- Outer cover of a benchtop centrifuge: front, sides, control face, and deck under the lid. Hides mains parts; wiped with 70% ethanol. 2,000 a year.
- Datum, mm: x from the middle, y rearward, z from the bench.
- Chassis: base z 10, rear wall y 175. M4 nuts, for countersunk screws, each side at (y,z) (−53,20), (121,20), (162,105), on tabs at x 125.6, 132.6, 132.9, toed in 2.3° forward, 0.9° upward.
- Bowl, axis y 65: Ø212 lip, held down at z 180.5; Ø199 neck; Ø202.8 seal.
- Lid: pivot (166.9,204), in brackets 47 wide at x ±100.5, front edge (−79.8,189). Its 2 mm striker enters the deck at y −71 to −46.
- Control face: 49° slope through (−138.3,184.5). On it (across,up):
  - film 238×77×0.3
  - displays 49.5×26 at (−78.3,14), 32.5×26 at (−13.8,14); 1 mm panes, 8 mm larger
  - touch board Ø43×1 at (69.5,5), contacts within Ø14
  - Ø3.5 buttons: (−85,−21.5), (−60.5,−21.5), (−14,−21.5), (34.5,−21.5), (34.5,0.2), (34.5,22), (104.5,−2), (92.5,−22)
  - display board 9.5 behind, held by 2.9×8 tapping screws; holes (−73,−20), (−42,22), (10,−20), (18,11), (104,−18), (100,22)

Mains parts lie behind this cover, so it is PC-ABS V0, a flame-retardant grade; ethanol on it is to be tested. At 2,000 a year, one injection moulding saves joining front, sides and deck. Walls are 3.5 mm, open below and behind, where the chassis closes them.

The mould pulls 11° forward of vertical. That is more than the front's own lean, 7° at most, and it gives the sides about 1.3° of draft. Deck openings flare at 13° to clear the same pull. The display board's six bosses have 2.3 mm pilots square to the control face. These stand 38° off the pull, so they are drilled. The six countersunk side holes lie nearly square to the pull, so they need slides in the mould.

The deck's underside holds the bowl's lip down. The striker's slot is about 6 x 31 mm, with 4.5 mm free in front and 1.5 mm behind, because the striker swings forward as it rises. A 3 mm kerb keeps spills out of it. The film lies in a 0.3 mm recess and the panes 1 mm deeper, so the face stays flush.

The model, in CadQuery:

```python
"""Housing."""

from math import cos, radians, sin, tan
import cadquery as cq

HALF_W, REAR, SKIRT, DECK, WALL = 138.5, 175, 5, 184, 3.5
SPLAY, LEAN = 2.3, 0.9  # the sides close in toward the front and toward the top
PULL_TILT, HOOD_LEAN = 11, 13  # the mould opens along the leaning front
HOOD_Y = -81
PLANS = [  # height; where the side turns in, radius; front corner, radius; bow of the front, radius
    (SKIRT, -103, 180, (112.5, -156), 9, -156.5, 15000),
    (55, -112, 150, (113.5, -159.5), 14, -164, 2200),
    (230, -135, 40, (119, -163.5), 24, -173.5, 1000),
]
CROWNS = {  # half sections (x, z) of the top of hood and lid, at two depths
    -180: [(0, 217), (60, 217.5), (83, 219), (96, 219.5), (109, 218), (121, 215.5), (145, 209)],
    185: [(0, 224.5), (62, 224.5), (86, 225.5), (100, 225.5), (119, 221), (135.5, 216.5), (145, 214)],
}
SIDE_SCREWS, SPOT_D, SPOT_DEEP = [(-53, 20), (121, 20), (162, 105)], 13, 0.5
PANEL = cq.Plane(
    cq.Vector(0, -138.3, 184.5),
    cq.Vector(1, 0, 0),
    cq.Vector(0, -sin(radians(49)), cos(radians(49))),
)
FILM_T = 0.3
FILM_EDGE = [(119, 37, 1), (117.5, -5, 120), (113, -32.5, 18), (0, -43, 700)]
WINDOWS = [((-78.3, 14), (47.5, 24)), ((-13.8, 14), (30.5, 24))]
KEY_HOLE = 10
SQUARE_KEYS = {"rpm": (-85, -21.5), "ramp": (-60.5, -21.5), "time": (-14, -21.5), "quick": (34.5, -21.5), "store": (34.5, 0.2), "prog": (34.5, 22)}
ROUND_KEYS = {"start": (104.5, -2), "stop": (92.5, -22)}
KEYS = SQUARE_KEYS | ROUND_KEYS
WHEEL_AT = (69.5, 5)
WHEEL_D = 43
WHEEL_EYE = 14
PANE_T, PANE_LAP = 1, 5  # panes and wheel board lie on ledges
SPACER = 6
PANEL_SCREWS, BOSS_W, PILOT_D, PILOT_DEEP = [(-73, -20), (-42, 22), (10, -20), (18, 11), (104, -18), (100, 22)], 6, 2.3, 7
LID_EDGE = 189
AXIS_Y = 65  # of the bowl
BRACKET_W = 47
HINGE_X = 100.5
OPENING_R = 102
STRIKER_Y = (-71, -46)
PULL = cq.Vector(0, -sin(radians(PULL_TILT)), cos(radians(PULL_TILT)))
SLANT = PULL.dot(PANEL.yDir) / PULL.dot(PANEL.zDir)  # of the pull against the control face


def side_x(y, z):
    return HALF_W - (REAR - y) * tan(radians(SPLAY)) - (z - SKIRT) * tan(radians(LEAN))


def side_plane(s, y, z):
    """The outer face of the right (s = 1) or left wall at a place."""
    return cq.Plane(
        cq.Vector(s * side_x(y, z), y, z),
        cq.Vector(tan(radians(SPLAY)), s, 0),
        cq.Vector(s, -tan(radians(SPLAY)), tan(radians(LEAN))),
    )


def turned(*outline):
    """A solid of revolution about Z from corners (r, z)."""
    return cq.Workplane("XZ").polyline(outline).close().revolve(360, (0, 0, 0), (0, 1, 0)).val()


def drilled(d, depth, point_angle=118):
    """A blind hole from z = 0 up."""
    return turned((0, 0), (d / 2, 0), (d / 2, depth), (0, depth + d / 2 / tan(radians(point_angle / 2))))


def rounded(*corners):
    """A closed outline from corners (x, y), or (x, y, fillet)."""
    face = cq.Face.makeFromWires(cq.Wire.makePolygon([cq.Vector(c[0], c[1]) for c in corners], close=True))
    for x, y, r in (c for c in corners if len(c) > 2):
        corner = min(face.Vertices(), key=lambda v: (v.Center() - cq.Vector(x, y)).Length)
        face = face.fillet2D(r, [corner])
    return face.outerWire()


def both_sides(right):
    """The corners of an outline from those of its right half."""
    return [*right, *[(-x, *rest) for x, *rest in reversed(right) if x]]


def plan(row, inset=0):
    """The housing's outline at one height."""
    z, turn_y, turn_r, corner, corner_r, bow_y, bow_r = row
    outline = rounded(*both_sides([(side_x(REAR + 20, z), REAR + 20), (side_x(turn_y, z), turn_y, turn_r), (*corner, corner_r), (0, bow_y, bow_r)]))
    if inset:
        outline = outline.offset2D(-inset)[0]
    return outline.moved(cq.Location((0, 0, z)))


def crown(drop=0):
    """All that lies under the top of hood and lid."""
    sections = []
    for y, half in CROWNS.items():
        top = [(-x, z - drop) for x, z in half[:0:-1]] + [(x, z - drop) for x, z in half]
        section = (
            cq.Workplane("XZ", origin=(0, y, 0))
            .spline(top)
            .lineTo(top[-1][0], 0)
            .lineTo(top[0][0], 0)
            .close()
        )
        sections.append(section.val())
    return cq.Solid.makeLoft(sections, True)


def hood_y(z):
    return HOOD_Y - (z - LID_EDGE) * tan(radians(HOOD_LEAN))


def housing_body(inset=0):
    """The housing as a solid lump, or with an inset the room in it."""
    step = rounded((hood_y(DECK - inset) - inset, DECK - inset, 1 + inset), (200, DECK - inset), (200, 240), (hood_y(240) - inset, 240))
    return (
        cq.Workplane(obj=cq.Solid.makeLoft([plan(row, inset) for row in PLANS], True))
        .intersect(cq.Workplane(obj=crown(inset)))
        .cut(cq.Workplane(PANEL).workplane(offset=-inset).rect(400, 400).extrude(100))
        # the step for the lid
        .cut(cq.Workplane("YZ", origin=(-150, 0, 0)).placeSketch(cq.Sketch().face(step)).extrude(300))
        .cut(cq.Workplane("XY").box(400, 50, 600).translate((0, REAR + 25, 0)))
    )


def on_panel(outline, w):
    """An outline laid parallel to the control face, w above it."""
    return outline.moved(PANEL.location * cq.Location((0, 0, w)))


def panel_rect(at, w, width, height, r):
    """A rounded rectangle parallel to the control face, w above it."""
    (x, y), a, b = at, width / 2, height / 2
    return on_panel(rounded((x - a, y - b, r), (x + a, y - b, r), (x + a, y + b, r), (x - a, y + b, r)), w)


def panel_pocket(outline):
    """A pocket in the control face from its floor up, drawn along the mould's pull."""
    return cq.Solid.extrudeLinear(cq.Face.makeFromWires(outline), PULL * 2)


def panel_opening(at, width, height):
    """An opening through the control face, drawn along the mould's pull; width x height stays clear."""
    return cq.Solid.makeLoft([
        panel_rect((at[0], at[1] + (w + WALL / 2) * SLANT), w, width + draft, height + WALL * SLANT + draft, 1)
        for w, draft in ((-WALL - 1, 0), (1, 0.5))
    ])


def panel_boss(at):
    """A boss behind the control face, drawn along the mould's pull."""
    return cq.Solid.makeLoft([
        panel_rect((at[0], at[1] + (rise - SPACER / 2) * SLANT), rise - WALL - SPACER, BOSS_W + draft, BOSS_W + SPACER * SLANT + draft, 2)
        for rise, draft in ((0, 0), (SPACER + 0.5, 0.4))
    ])


def housing_outside():
    body = housing_body().faces(cq.selectors.DirectionSelector(PANEL.zDir)).edges().fillet(1.5)

    film = rounded(*both_sides(FILM_EDGE)).offset2D(0.6)[0]
    body = body.cut(panel_pocket(on_panel(film, -FILM_T)))
    for at, size in WINDOWS:
        width, height = [v + 2 * PANE_LAP + 2 for v in size]
        body = body.cut(panel_pocket(panel_rect(at, -FILM_T - PANE_T, width, height, 1.5)))
    wheel = cq.Wire.makeCircle(WHEEL_D / 2 + 1, cq.Vector(*WHEEL_AT, 0), cq.Vector(0, 0, 1))
    body = body.cut(panel_pocket(on_panel(wheel, -FILM_T - PANE_T)))

    for at, (width, height) in [*WINDOWS, (WHEEL_AT, (WHEEL_EYE, WHEEL_EYE))]:
        body = body.cut(panel_opening(at, width + 3, height + 3))
    for at in KEYS.values():
        body = body.cut(panel_opening(at, KEY_HOLE, KEY_HOLE - 2))

    slot_at, slot_l = (0, sum(STRIKER_Y) / 2 - 1.5), STRIKER_Y[1] - STRIKER_Y[0] + 6
    for at, size, height in ((slot_at, (15, slot_l + 7), 3), ((0, REAR - 2), (2 * HINGE_X + BRACKET_W, 3), 2)):  # kerbs keep spills from the striker's slot and the rear wall
        body = body.union(cq.Workplane("XY", origin=(*at, DECK)).rect(*size).extrude(height, taper=HOOD_LEAN))

    # bowl and striker pass the deck
    low, through = DECK - WALL - 0.5, WALL + 4
    spread = through * tan(radians(HOOD_LEAN))
    body = body.cut(cq.Solid.makeCone(OPENING_R - 0.4, OPENING_R - 0.4 + spread, through, cq.Vector(0, AXIS_Y, low)))
    body = body.cut(
        cq.Workplane("XY", origin=(*slot_at, low))
        .rect(6, slot_l)
        .workplane(offset=through)
        .rect(6 + 2 * spread, slot_l + 2 * spread)
        .loft()
    )

    spot = turned((0, 1), (SPOT_D / 2 + 0.75, 1), (SPOT_D / 2, -SPOT_DEEP), (4.5, -SPOT_DEEP), (2.25, -SPOT_DEEP - 2.25), (2.25, -WALL - 1), (0, -WALL - 1))
    for s in (-1, 1):
        for y, z in SIDE_SCREWS:
            body = body.cut(spot.moved(side_plane(s, y, z).location))
    return body


def housing_room():
    room = housing_body(WALL)
    room = room.edges().filter(lambda e: e.BoundingBox().zmin > 140 and e.Center().y < REAR - 1).fillet(0.9)
    for at in PANEL_SCREWS:
        room = room.cut(panel_boss(at))
    return room


housing = housing_outside().cut(housing_room())
pilot = drilled(PILOT_D, PILOT_DEEP)
for x, y in PANEL_SCREWS:
    housing = housing.cut(pilot.moved(PANEL.location * cq.Location((x, y, -WALL - SPACER))))

result = housing
```
